Inside the hull of an electric tracked carrier, the battery and the electronics box must stand clear of the floor, where water can collect. Each stands on two of these supports, so a vehicle has four and a year needs eighty. A support lies across the flat steel floor between two walls whose facing sides are 441.6 mm apart.

From its middle, the box's rubber mounts need M6 threads at ±140 mm, and the battery's hold-down strap needs them at ±184 mm. Both use closed rivet nuts with a 9 mm body that reaches 19 mm below the top face. The battery weighs 43 kg; allowing for jolts of three times its weight, one support takes about 630 N.

The rivet nuts set the section: they reach 19 mm down, and a 25 mm square tube with a 1.5 mm wall leaves 4.5 mm between the nut's end and the bottom wall. Even with no help from the thin floor, 630 N at midspan gives 630 × 441.6 / 4 = 70 N m, about 70 MPa. It also lifts battery and box 25 mm off the wet floor.

I saw S235 tube to 441.6 mm, so that its ends meet the two walls, and weld it to walls and floor. It is then painted with the hull.

Four 9 mm holes go through the top wall, at ±140 and ±184 mm. Any one support uses only two of them. Drilling all four makes the battery's and the box's supports the same piece, and there is nothing to mix up in the welding jig.

The part in CadQuery (millimetres):

```python
"""Bearer."""

import cadquery as cq

TUBE_WALL = 2
LIGHT_TUBE = 25
LIGHT_WALL = 1.5
CASE_T = 1.2
CASE_X = 222
BEARER_L = 2 * (CASE_X - CASE_T)
RIVET_NUT_D = {6: 9, 8: 11}
HOLD_DOWN_X = 184
MOUNT_X = 140
SIDES = (1, -1)  # right, left

bore_side = LIGHT_TUBE - 2 * LIGHT_WALL
bore = cq.Workplane("XY").box(BEARER_L, bore_side, bore_side).edges("|X").fillet(LIGHT_WALL)

bearer = (
    cq.Workplane("XY")
    .box(BEARER_L, LIGHT_TUBE, LIGHT_TUBE)
    .edges("|X")
    .fillet(2 * LIGHT_WALL)
    .cut(bore)
    .copyWorkplane(cq.Workplane("XY", origin=(0, 0, LIGHT_TUBE / 2)))
    .pushPoints([(s * x, 0) for s in SIDES for x in (MOUNT_X, HOLD_DOWN_X)])
    .hole(RIVET_NUT_D[6], 2 * TUBE_WALL)
)

result = bearer
```
